This end piece closes a servo motor's body and carries its rear bearing, brake, encoder and connectors. All positions are from the shaft axis and the joint face. The body is 98.3 mm wide and high, with flats 62 mm wide at top and bottom and 63.2 mm high at the sides; between them its corners are cut back to a 96 mm round. Grooves run along its sides 11.7 to 23 mm above and below the axis. The end piece enters its 91 mm bore, sealed by a 1.5 mm O-ring, on M4 screws at (±45, 26.5) and (±26.5, -45). An 81.85 mm brake seats 9.5 mm back, on three M4 screws (20°, 160°, 270°) and a 4 mm pin (240°) at 37 mm radius, and reacts up to 14.8 N m. A 35 x 11 mm bearing starts at 10.5 mm and floats on a wave spring 1.7 mm high; it carries 124 N.

The encoder, 49 mm across, hangs in a spring tether with a ring 61 mm across, which is held by M3 screws at (±37, 0), 16.5 mm back. Two 28 mm square connectors sit 50.5 mm above the axis at x = ±21, 19 mm back, on M3 screws in a 22.6 mm square. Leads pass from the brake side to both, and one is earthed here. A cover on a gasket closes the back at 36 mm, with M3 screws at (±31.3, 39) and (±42.7, -23.7). Make 10,000 a year, for about 105 °C.

So many seats, posts and openings in one piece call for die casting, in A380, with only the working faces machined.

A 4 mm wall stands between brake and encoder, with the bearing's hub on it. The pocket is 35.01 mm so that the bearing can slide, and a groove at its middle takes an O-ring against creep. Spigot, brake register and bearing seat are turned from the front in one setting, which keeps them in line. The 82 mm register is cored away between three lands, so less metal is cut.

Two windows in the wall let the leads through and core out the thick corners under the connectors. Posts bring the encoder's screws to their height, and a third takes an earth lug. The outside has 1° of draft and the encoder's room 2°. The connector pad is milled flat, and its two 17 mm lead holes are chamfered.

The part in CadQuery (millimetres):

```python
"""Rear housing.

The origin is on the shaft axis in the joint face; z points back to the cover, y up. Angles run from +x toward +y.
A station, as in JOINT_AT, REAR_BEARING_AT and CONNECTOR_AT, is a distance behind the motor's mounting face.
"""

import math
import cadquery as cq

SQUARE = 98.3
HALF = SQUARE / 2
STOCK = 0.5  # on the machined faces of the castings
LEAD_IN = 0.5
TIE_OUT, TIE_ALONG = 45, 26.5  # the M4 screws that hold both end shields on the housing
TIE_HOLE = 4.5
SPIGOT_BORE, SPIGOT_PLAY, SPIGOT_LENGTH, SPIGOT_INSIDE = 91, 0.04, 5, 85
SPIGOT_R = (SPIGOT_BORE - SPIGOT_PLAY) / 2
SEAL_GROOVE_D, SEAL_GROOVE_WIDTH, SEAL_GROOVE_START = 88.7, 2, 1.7
JOINT_AT = 150.5  # station of the seam between housing and rear housing
TOP_HALF = 31
TOP_RADIUS = 4.5
SIDE_HALF = 31.6
GROOVE_FROM = 11.7
GROOVE_TO = 23
REAR_LENGTH, REAR_DRAFT, REAR_PLATE = 36, 1, 4
REAR_SIDE, PAD_HALF, PAD_HEIGHT, FOOT_HALF = 48.6, 36.3, 50.5, 20.2
SHOULDER_TOP, SHOULDER, HIP, FOOT_TOP = 30.2, (43, 21.4), (36.4, -32.1), (22.4, -43)
SIDE_TOP, SIDE_BOTTOM, SIDE_BOTTOM_RADIUS, EAR_BLEND = 21, -30.4, 7, 5
CREASE_DEPTH, CREASE_LENGTH, SHUT_OFF = 2.5, 30, 5  # the housing's grooves run out in the rear housing
REAR_WALL, PAD_WALL, ROOM_DRAFT, SCREW_BOSS, PAD_RIB = 3.5, 4, 2, 2.8, 8.2  # walls at the cover's face
BRAKE_REGISTER, BRAKE_SEAT, WALL_BACK = 6, 9.5, 13.5  # the bearing wall, from the seam
REGISTER_LAND, CORNER_CORE, CORNER_CORE_D, CORNER_CORE_DEPTH, PAD_CORE_HALF, PAD_CORE = 16, (43.5, -25), 5, 16, 6, (40.3, 45.3)
REAR_BEARING = (15, 35, 11)  # 6202
REAR_BEARING_AT, REAR_BEARING_PLAY = 161, 0.01
CREEP_GROOVE_D = 37.3  # for the O-ring that keeps the floating outer ring from turning
WAVE_HEIGHT = 1.7
WAVE_SEAT = REAR_BEARING_AT + REAR_BEARING[2] + WAVE_HEIGHT - JOINT_AT
CREEP_RING_AT = REAR_BEARING_AT + REAR_BEARING[2] / 2 - JOINT_AT
REAR_HUB_D, REAR_HUB_END, REAR_HUB_HOLE = 43, 25, 26
WINDOW_IN, WINDOW_ANGLE, WINDOW_SPAN = 24, 60, 34  # ways for the leads
POST_R, EARTH_POST_R, POST_D, POST_TOP = 37, 35.5, 6.6, 16.5  # two posts for the tether, one for the earth lug
M3_TAP_DEPTH = 7
M3_DRILL_DEPTH = 8.5
COVER_SCREWS = [(31.3, 39), (-31.3, 39), (-42.7, -23.7), (42.7, -23.7)]
CONNECTOR_X, CONNECTOR_AT, LEAD_WAY, LEAD_WAY_DEPTH = 21, 169.5, 17, 7
BASE_HOLES = 22.6
BASE_TAP_DEPTH, BASE_DRILL_DEPTH = 5.5, 6.6
BRAKE_D = 82
MOUNT_R = 37
MOUNT_ANGLES = (20, 160, 270)
BRAKE_PIN_ANGLE = 240
BRAKE_PIN_WAY = 4.3


def polar(r, angle):
    return r * math.cos(math.radians(angle)), r * math.sin(math.radians(angle))


def mirrored(half):
    """A whole list of corners from those of its right half."""
    return [*half, *[(-x, *rest) for x, *rest in reversed(half)]]


def outline(corners):
    points = [c[:2] for c in corners]
    sketch = cq.Sketch().polygon([*points, points[0]])
    for x, y, radius in (c for c in corners if len(c) > 2):
        sketch = sketch.vertices(cq.selectors.NearestToPointSelector((x, y, 0))).fillet(radius).reset()
    return sketch


def level(z):
    return cq.Workplane("XY", origin=(0, 0, z))


def turned(corners):
    """A solid of revolution about z, from the corners (r, z) of its section."""
    return cq.Workplane("XZ").placeSketch(outline(corners)).revolve(360, (0, 0), (0, 1))


def pocket(sketch, top, depth, draft):
    """A core that narrows from its mouth at z = top down to its floor."""
    mouth = sketch.wires().val()
    floor = mouth.offset2D(-depth * math.tan(math.radians(draft)), "intersection")[0]
    core = cq.Solid.makeLoft([mouth.translate(cq.Vector(0, 0, top)), floor.translate(cq.Vector(0, 0, top - depth))])
    return cq.Workplane(obj=core)


def sector(z, inner, outer, span, height, draft):
    """Part of a ring, about +x, that narrows from z upward."""
    inset = height * math.tan(math.radians(draft))
    ring = turned([(inner, z), (outer, z), (outer - inset, z + height), (inner + inset, z + height)])
    wedge = (
        level(z)
        .polyline([(0, 0), polar(2 * outer, -span / 2), (2 * outer, 0), polar(2 * outer, span / 2)])
        .close()
        .extrude(height, taper=draft)
    )
    return ring.intersect(wedge)


def tapped_hole(d, pitch, tapped, drilled):
    """A blind tapped hole that runs from z = 0 toward -z."""
    core = (d - pitch) / 2
    return turned([(0, 0), (d / 2, 0), (d / 2, -tapped), (core, -tapped), (core, -drilled), (0, -drilled - core * math.tan(math.radians(20)))]).val()


def spigot(face, way):
    """The turned spigot of an end shield with its O-ring groove, from the joint face to the tip."""
    r, floor = SPIGOT_R, SEAL_GROOVE_D / 2
    start, end = SEAL_GROOVE_START, SEAL_GROOVE_START + SEAL_GROOVE_WIDTH
    steps = [(SQUARE, 0), (r, 0), (r, start), (floor, start), (floor, end), (r, end), (r, SPIGOT_LENGTH - LEAD_IN), (r - LEAD_IN, SPIGOT_LENGTH)]
    return [(x, face + way * z) for x, z in steps]


REAR_TIES = [(TIE_OUT, TIE_ALONG), (-TIE_OUT, TIE_ALONG), (-TIE_ALONG, -TIE_OUT), (TIE_ALONG, -TIE_OUT)]
MOUNTS = [polar(MOUNT_R, a) for a in MOUNT_ANGLES]
BRAKE_PIN = polar(MOUNT_R, BRAKE_PIN_ANGLE)
POSTS = [(POST_R, 0), (0, EARTH_POST_R), (-POST_R, 0)]
BASE_SCREWS = [(sx * BASE_HOLES / 2, sy * BASE_HOLES / 2) for sx in (1, -1) for sy in (1, -1)]


def rear_corners(top):
    """The outline that rear housing, gasket and cover share: pad, shoulders, sides and foot."""
    return mirrored([(FOOT_HALF, -REAR_SIDE, 4), (*FOOT_TOP, 2), (*HIP, 4), (REAR_SIDE, SIDE_BOTTOM, SIDE_BOTTOM_RADIUS), (REAR_SIDE, SIDE_TOP, 2.5),
                     (*SHOULDER, 1.5), (PAD_HALF, SHOULDER_TOP, 2), (PAD_HALF, top, 2.2)])


REAR_SPIGOT = spigot(0, -1)
REAR_SEAT_D = REAR_BEARING[1] + REAR_BEARING_PLAY
REAR_BORE = [(BRAKE_D / 2, BRAKE_SEAT), (REAR_SEAT_D / 2 + LEAD_IN, BRAKE_SEAT),
             (REAR_SEAT_D / 2, BRAKE_SEAT + LEAD_IN), (REAR_SEAT_D / 2, WAVE_SEAT), (REAR_HUB_HOLE / 2, WAVE_SEAT)]
CONNECTOR_ALONG = CONNECTOR_AT - JOINT_AT


def rear_mouth():
    """The encoder's room at the cover's face: a wall all round, bosses for the cover's screws and ribs for the connectors' screws."""
    side, top, foot = REAR_SIDE - REAR_WALL - STOCK, PAD_HEIGHT - PAD_WALL, REAR_WALL + STOCK - REAR_SIDE
    (upper_x, upper_y), *_, (lower_x, lower_y) = COVER_SCREWS
    rib, under = CONNECTOR_X - BASE_HOLES / 2, PAD_HEIGHT - PAD_RIB
    return outline(mirrored([
        (FOOT_HALF - REAR_WALL, foot, 2.5), (FOOT_TOP[0] - 3, FOOT_TOP[1] + 2.4), (lower_x - SCREW_BOSS, HIP[1] + 7, 2.5), (lower_x - SCREW_BOSS, lower_y + SCREW_BOSS, 2), (side, lower_y + SCREW_BOSS, 2.5),
        (side, SIDE_TOP - REAR_WALL, 2.5), (SHOULDER[0] - 2, SIDE_TOP - REAR_WALL + 1), (PAD_HALF - REAR_WALL - STOCK, SHOULDER_TOP - 1), (PAD_HALF - REAR_WALL - STOCK, upper_y - SCREW_BOSS - 1, 2),
        (upper_x - SCREW_BOSS, upper_y - SCREW_BOSS, 1.5), (upper_x - SCREW_BOSS, top, 2.5), (rib + 2.4, top, 2), (rib + 2.2, under, 1.2), (rib - 2.2, under, 1.2), (rib - 2.4, top, 2)]))


def lead_window(side):
    """A window in the bearing wall; it runs on into the corner under a connector, which it cores out."""
    first, last, wall = WINDOW_ANGLE - WINDOW_SPAN / 2, WINDOW_ANGLE + WINDOW_SPAN / 2, 1.2
    outer, boss, top = PAD_HALF - REAR_WALL - STOCK - wall, [v - SCREW_BOSS - wall for v in COVER_SCREWS[0]], PAD_HEIGHT - PAD_WALL - wall
    rib = (CONNECTOR_X - BASE_HOLES / 2 + 2.4 + wall, PAD_HEIGHT - PAD_RIB - wall)
    corners = [(*polar(WINDOW_IN, first), 2), (outer, outer * math.tan(math.radians(first)), 2), (outer, boss[1] - 2, 2), (boss[0], boss[1] - 1, 2.5), (boss[0], top, 2), (rib[0], top, 2), (*rib, 1.2),
               (rib[1] / math.tan(math.radians(last)), rib[1], 1.5), (*polar(WINDOW_IN, last), 2)]
    return outline([(side * x, *rest) for x, *rest in corners[::side]])


def rear_front_room():
    """What the front half of the die forms in the rear housing: the brake's room, the bearing pocket and the run-outs of the grooves."""
    seat = REAR_SEAT_D / 2 - STOCK
    middle = (GROOVE_FROM + GROOVE_TO) / 2
    room = turned([(0, -SPIGOT_LENGTH - STOCK), (SPIGOT_INSIDE / 2 + 0.1, -SPIGOT_LENGTH - STOCK), (SPIGOT_INSIDE / 2 - 0.4, BRAKE_REGISTER - 1.5), (BRAKE_D / 2 - STOCK + 0.1, BRAKE_REGISTER),
                   (BRAKE_D / 2 - STOCK - 0.1, BRAKE_SEAT - STOCK, 0.6), (seat + 0.25, BRAKE_SEAT - STOCK), (seat - 0.35, WAVE_SEAT - STOCK, 0.6), (0, WAVE_SEAT - STOCK)])
    # Cored out: the register between its three lands, and the two thick corners
    core = sector(REAR_PLATE, MOUNT_R, SPIGOT_INSIDE / 2 - STOCK, 120 - REGISTER_LAND, BRAKE_SEAT - STOCK - REAR_PLATE, 3)
    for angle in (90, 210, 330):
        room = room.union(core.rotate((0, 0, 0), (0, 0, 1), angle))
    room = room.union(level(-STOCK).pushPoints(mirrored([CORNER_CORE])).circle(CORNER_CORE_D / 2).extrude(CORNER_CORE_DEPTH, taper=3))
    for sx, sy in ((1, 1), (1, -1), (-1, 1), (-1, -1)):
        sections = []
        for z, depth in ((-STOCK, CREASE_DEPTH), (REAR_PLATE, 1), (CREASE_LENGTH, 0.05)):
            skin = REAR_SIDE - (z + STOCK) * math.tan(math.radians(REAR_DRAFT)) + 0.01
            flank, back = (GROOVE_TO - middle) * depth / CREASE_DEPTH, skin + STOCK + (CREASE_LENGTH - z) * math.tan(math.radians(SHUT_OFF))
            corners = [(skin - depth, middle), (skin, middle - flank), (back, middle - flank), (back, middle + flank), (skin, middle + flank)]
            sections.append(outline([(sx * x, sy * y) for x, y in corners]).moved(cq.Location((0, 0, z))))
        room = room.union(cq.Workplane("XY").placeSketch(*sections).loft(ruled=True))
    return room


def rear_casting():
    end = REAR_LENGTH + STOCK
    casting = level(-STOCK).placeSketch(outline(rear_corners(PAD_HEIGHT + 1))).extrude(end + STOCK, taper=REAR_DRAFT)
    # The lower corners are as square as the housing's at the seam, and round off toward the cover
    sections = [
        outline(mirrored([(REAR_SIDE - inset, bottom, radius), (REAR_SIDE - inset, 0)])).moved(cq.Location((0, 0, z)))
        for z, inset, bottom, radius in ((-STOCK, 0.05, -SIDE_HALF - 0.3, 1.5), (REAR_LENGTH, 0.75, SIDE_BOTTOM - 0.1, SIDE_BOTTOM_RADIUS))
    ]
    casting = casting.union(cq.Workplane("XY").placeSketch(*sections).loft())
    # The four ears for the housing's screws; the upper two sweep up into the pad
    ears = outline(mirrored([(TOP_HALF, -HALF, TOP_RADIUS), (TOP_HALF, 0), (HALF, GROOVE_TO + STOCK, 2.5), (HALF, SIDE_HALF, 2.5),
                             (PAD_HALF + 1, SIDE_HALF, EAR_BLEND), (PAD_HALF - 1.5, SIDE_HALF + 2 * EAR_BLEND)]))
    casting = casting.union(level(-STOCK).placeSketch(ears).extrude(REAR_PLATE + STOCK, taper=1.5))
    casting = casting.union(turned([(0, -STOCK), (0, -SPIGOT_LENGTH - STOCK), (SPIGOT_BORE / 2 + STOCK, -SPIGOT_LENGTH - STOCK), (SPIGOT_BORE / 2 + STOCK + 0.2, -STOCK)]))
    # The encoder's room, whose floor is the bearing wall with its hub and posts
    casting = casting.cut(pocket(rear_mouth(), end, end - WALL_BACK, ROOM_DRAFT))
    casting = casting.faces(cq.selectors.NearestToPointSelector((0, 0, WALL_BACK))).edges().fillet(0.6)
    casting = casting.union(turned([
        (0, BRAKE_SEAT), (0, WAVE_SEAT - STOCK), (REAR_HUB_HOLE / 2 - STOCK, WAVE_SEAT - STOCK), (REAR_HUB_HOLE / 2 - STOCK + 0.3, REAR_HUB_END), (REAR_HUB_D / 2 - 0.3, REAR_HUB_END, 1),
        (REAR_HUB_D / 2 + 0.1, WALL_BACK, 1), (REAR_HUB_D / 2 + 1.3, WALL_BACK), (REAR_HUB_D / 2 + 1.3, BRAKE_SEAT)]))
    casting = casting.cut(rear_front_room())
    casting = casting.union(level(WALL_BACK).pushPoints(POSTS).circle(POST_D / 2 + STOCK).extrude(POST_TOP + STOCK - WALL_BACK, taper=5))
    for window in (lead_window(1), lead_window(-1), outline(mirrored([(PAD_CORE_HALF, y, 1.2) for y in PAD_CORE]))):
        casting = casting.cut(pocket(window, WALL_BACK + 1, WALL_BACK + 1 - REAR_PLATE, 3))
    return casting


pad = cq.Plane(origin=(0, PAD_HEIGHT, CONNECTOR_ALONG), xDir=(1, 0, 0), normal=(0, 1, 0))
base_screw = tapped_hole(3, 0.5, BASE_TAP_DEPTH, BASE_DRILL_DEPTH)
cover_screw = tapped_hole(3, 0.5, M3_TAP_DEPTH, M3_DRILL_DEPTH)

housing = (
    rear_casting()
    .intersect(turned([*REAR_SPIGOT, (BRAKE_D / 2, -SPIGOT_LENGTH), *REAR_BORE, (REAR_HUB_HOLE / 2, REAR_LENGTH), (SQUARE, REAR_LENGTH)]))
    .cut(level(CREEP_RING_AT).cylinder(SEAL_GROOVE_WIDTH, CREEP_GROOVE_D / 2))
    .cut(cq.Workplane(pad).rect(2 * SQUARE, 2 * SQUARE).extrude(HALF))
)
housing = (
    housing.copyWorkplane(cq.Workplane(pad))
    .pushPoints([(CONNECTOR_X, 0), (-CONNECTOR_X, 0)])
    .cskHole(LEAD_WAY, LEAD_WAY + 2 * LEAD_IN, 90, depth=LEAD_WAY_DEPTH)
    .pushPoints([(side * CONNECTOR_X + x, y) for side in (1, -1) for x, y in BASE_SCREWS])
    .cutEach(lambda loc: base_screw.moved(loc), True)
)
housing = (
    housing.copyWorkplane(level(REAR_LENGTH))
    .pushPoints(COVER_SCREWS)
    .cutEach(lambda loc: cover_screw.moved(loc), True)
)
housing = (
    housing.copyWorkplane(level(POST_TOP + STOCK))
    .pushPoints(POSTS)
    .cboreHole(3, POST_D + 2, STOCK, depth=POST_TOP - BRAKE_SEAT + 1)  # faced, and tapped through
)
housing = (
    housing.copyWorkplane(level(WALL_BACK))
    .pushPoints([BRAKE_PIN])
    .hole(BRAKE_PIN_WAY, REAR_PLATE + STOCK)
    .pushPoints(MOUNTS)
    .hole(TIE_HOLE, REAR_PLATE + STOCK)
)
housing = housing.copyWorkplane(level(REAR_PLATE)).pushPoints(REAR_TIES).hole(TIE_HOLE, REAR_PLATE + STOCK)

result = housing
```
